- Seals and guides the lead where it leaves a servo's case, and keeps sharp bends away from the wall.
- Lead: three round cores of 1.3 mm side by side. Its centreline is the datum.
- Wall: 1.0 mm thick, with an opening 5.6 mm wide and 2.4 mm high, centred on the lead. The case splits across this opening, so the bush is laid in and closed over.
- Inside, a circuit board lies 0.7 mm below the centreline and comes within 0.3 mm of the wall.
- The lead gets tugged and flexed in handling and by vibration. Dust must stay out, and oil may get on it.
- 60,000 needed a year.

The bush has to fill a split opening and grip a flat lead, so it's soft NBR, which also stands oil.

The part in the wall is 6.0 x 2.8 mm, 0.4 mm over the opening each way, and is squeezed when the case closes. The slot for the lead is 1.1 mm high and grips the 1.3 mm cores.

A flange inside the wall and a wider tail outside stop it from being pulled through. The board leaves no room below the lead, so the inner flange, 0.8 mm thick, exists only above the centreline. Outside, a tail 4.5 mm long tapers by 2 degrees a side, so that the lead bends gradually instead of at the wall's edge.

It's compression moulded along the lead's direction. The inner flange is an undercut, but rubber strips out of the mould over it.

The part in CadQuery (millimetres):

```python
"""Cable bush. Along z, from the inside of the case's wall outward"""

import cadquery as cq

WALL = 1.0
WIRE_D = 1.3
BUSH_W, BUSH_H, BUSH_RIM, BUSH_FLANGE, BUSH_TAIL, BUSH_TAPER = 5.6, 2.4, 0.6, 0.8, 4.5, 2
BUSH_CORNER, BUSH_FLANGE_W, BUSH_END_R = 0.6, 6.6, 0.3
BUSH_SQUEEZE, BUSH_SLOT = 0.4, 1.1  # the notch squeezes the bush, and the bush the lead
ON_BASE = (True, True, False)


def level(z):
    return cq.Workplane("XY", origin=(0, 0, z))


neck = level(0).box(BUSH_W + BUSH_SQUEEZE, BUSH_H + BUSH_SQUEEZE, WALL, centered=ON_BASE)
flange = (
    level(-BUSH_FLANGE)
    .rect(BUSH_FLANGE_W, BUSH_H / 2 + BUSH_RIM, centered=(True, False))
    .extrude(BUSH_FLANGE)
)
tail_profile = (
    cq.Sketch()
    .rect(BUSH_W + 2 * BUSH_RIM, BUSH_H + BUSH_SQUEEZE)
    .vertices()
    .fillet(BUSH_CORNER)
)
tail = (
    level(WALL)
    .placeSketch(tail_profile)
    .extrude(BUSH_TAIL, taper=BUSH_TAPER)
    .faces(">Z")
    .edges()
    .fillet(BUSH_END_R)
)
slot = (
    level(-BUSH_FLANGE)
    .slot2D(3 * WIRE_D, BUSH_SLOT)
    .extrude(BUSH_FLANGE + WALL + BUSH_TAIL)
)

result = neck.union(flange).union(tail).cut(slot)
```
